Machine builders fit wire feeders of several makes, up to 12 kg, behind the arm of a welding robot, and their fixing holes are not known in advance. This part gives the feeder its upper support. It bolts to the front of a 4 mm carrier plate that has two 5.5 mm holes, 40 and 90 mm left of the arm's mid-plane and 73 mm above the elbow axis; the carrier's top edge is at 85 mm. The screws come from behind and are to need no loose nuts in front, where the arm's housing reaches 22 mm left. The feeder's weight is centred some 40 mm above the screws and can act in any direction. Spatter and dust are usual. 400 a year.

As the hole pattern is unknown, the useful thing to offer is a plain area that a builder can drill. I use 4 mm S235, which drills easily on site, laser-cut and painted. It is 125 mm wide and 103 mm high and stands 78 mm above the carrier's top edge.

The only holes are two M5 threads for the carrier's screws. Four millimetres give five turns, so the plate is its own nut and nobody has to reach in front of it.

With the feeder pulling square to the plate, 118 N x 40 mm = 4,700 N mm acts at the screw line. There 115 mm of width remains: 4,700 / (115 x 4² / 6) = 15 MPa, so holes drilled later do no harm.

The inner edge stops 25 mm left of the mid-plane, 3 mm clear of the housing. The free corners are rounded, and the upper inner one is cut off at a slant.

The model, in CadQuery:

```python
"""Feeder plate, drawn lying flat: x runs to the right from the arm's mid-plane, y up from the elbow axis, and z to the rear from the plate's front face."""

import cadquery as cq

REAR_PLATE = 4
FEEDER_OUTLINE = [(-150, 60, 12), (-25, 60, 2), (-25, 149, 6), (-48, 163, 10), (-150, 163, 16)]  # x, y, corner radius
FEEDER_BOLTS = [(y, 73) for y in (-40, -90)]
BOLT_SIZE = 5

plate = cq.Workplane("XY").polyline([c[:2] for c in FEEDER_OUTLINE]).close().extrude(REAR_PLATE)
for x, y, radius in FEEDER_OUTLINE:
    plate = plate.edges(cq.selectors.NearestToPointSelector((x, y, REAR_PLATE / 2))).fillet(radius)

plate = (
    plate.faces(">Z")
    .workplane(origin=(0, 0, 0))
    .pushPoints(FEEDER_BOLTS)
    .hole(BOLT_SIZE)
)

result = plate
```
